- Bevel gear on one end of a hollow shaft in a robot wrist. It drives an equal gear whose axis crosses at 70°; the two gears lie in the obtuse angle, 110° apart as seen from the crossing point: 28 teeth, module 3.
- Distances are from the point where the axes cross. The shaft's end is at 33 mm. It has a 65 mm bore and, outside, a hardened straight knurl of 69.54 mm.
- A ground shim, 74 mm across, lies against the shaft's bearing, with its free face at 41 mm.
- A fixed liner of 64 mm passes through the gear and into the shaft.
- Room: a ball of 53 mm radius about the crossing point, continued toward the bearing by an 81 mm bore.
- Torque up to 120 N m both ways at 91 rpm, in grease. The gear goes on after the shaft's bearings, by a straight push, at any angle.
- One in each wrist, 400 a year.

The liner fixes the bore at 65 mm, and the teeth have to fit round it. Equal gears 110° apart have pitch cones of half that, 55°, so the heel's pitch diameter is 84 mm and the tooth tips stay 51.4 mm from the crossing point, inside the ball.

The face is 8 mm wide. At 10 mm the tooth roots at the small end would break into the bore. At 120 N m the teeth carry about 3.1 kN, so they are case-hardened 16MnCr5. The blank is turned from tube, the teeth are milled, and the flanks are lapped with their mate.

From 33 to 41 mm the bore opens to 69.5 mm and takes the shaft's end. This seat is ground but left soft, so the hard knurl cuts its own grooves at any angle and no key is needed. The body is 78 mm across. Its last millimetre steps down to 74 mm, so it bears on the shim alone.

CAD program (CadQuery, mm):

```python
"""Idler crown."""

import math
import cadquery as cq

WRIST_ANGLE = 70
J6_BEVEL, BEVEL_MODULE = 28, 3  # teeth, module
LEAD_IN = 0.5
BEVEL_THINNING = 0.03


def half_tooth(module, teeth, r, thinning):
    """Half the angle, in radians, that a 20 degree involute tooth fills at radius r."""
    angle = math.radians(20)
    roll = math.acos(min(1, module * teeth / 2 * math.cos(angle) / r))
    return (math.pi / 2 - thinning / module) / teeth + math.tan(angle) - angle - math.tan(roll) + roll


CONE = math.radians(90 - WRIST_ANGLE / 2)
BEVEL_FACE = 8


def cone_length(teeth):
    return BEVEL_MODULE * teeth / 2 / math.sin(CONE)


def on_cone(length, height):
    """(radius, z) of a point so far from the apex and so high over the pitch cone."""
    return length * math.sin(CONE) + height * math.cos(CONE), length * math.cos(CONE) - height * math.sin(CONE)


def at_radius(length, r):
    """(radius, z) of the point at radius r on the back cone that is so far from the apex."""
    return on_cone(length, (r - length * math.sin(CONE)) / math.cos(CONE))


def bevel_flank(teeth):
    """One flank of the gap on +x, at the heel, from root to tip: the involute of the back cone."""
    virtual = teeth / math.cos(CONE)
    pitch_r, points = BEVEL_MODULE * virtual / 2, []
    for height in (-1.2, -0.7, -0.35, 0, 0.4, 0.8, 1.2):
        r = pitch_r + height * BEVEL_MODULE
        angle = math.pi / virtual - half_tooth(BEVEL_MODULE, virtual, r, BEVEL_THINNING)
        x, z = on_cone(cone_length(teeth), r * math.cos(angle) - pitch_r)
        points.append(cq.Vector(x, r * math.sin(angle), z))
    return points


HOSE_BORE = 65
SHIM = 1
SLIM_AT = 42
J6_GEAR_SEAT = 69.5
HEAD_D, HEAD_TOP = 78, SLIM_AT - 2
RIM_D, RIM_TOP = 74, SLIM_AT - SHIM
IDLER_SEAT_AT = 33
teeth = J6_BEVEL

heel = cone_length(teeth)
toe = heel - BEVEL_FACE
head_r, rim_r, seat_r, bore_r = HEAD_D / 2, RIM_D / 2, J6_GEAR_SEAT / 2, HOSE_BORE / 2

# Half of the blank, as (radius, z), apex at the origin
profile = [
    on_cone(toe, BEVEL_MODULE * toe / heel),
    on_cone(heel, BEVEL_MODULE),
    at_radius(heel, head_r),
    (head_r, HEAD_TOP - LEAD_IN),
    (head_r - LEAD_IN, HEAD_TOP),
    (rim_r, HEAD_TOP),
    (rim_r, RIM_TOP),
    (seat_r + LEAD_IN, RIM_TOP),
    (seat_r, RIM_TOP - LEAD_IN),
    (seat_r, IDLER_SEAT_AT),
    (bore_r + LEAD_IN, IDLER_SEAT_AT),
    (bore_r, IDLER_SEAT_AT - LEAD_IN),
    at_radius(toe, bore_r),
]
blank = cq.Workplane("XZ").polyline(profile).close().revolve(360, (0, 0), (0, 1))

# The gaps between the teeth taper towards the apex
flank = bevel_flank(teeth)
corners = flank + [cq.Vector(p.x, -p.y, p.z) for p in reversed(flank)]
gap = cq.Solid.makeLoft(
    [cq.Wire.makePolygon([p * (length / heel) for p in corners], close=True) for length in (toe - 1, heel + 3)],
    True,
)
gaps = cq.Workplane("XY").polarArray(0, 0, 360, teeth).eachpoint(lambda loc: gap.moved(loc))

result = blank.cut(gaps)
```
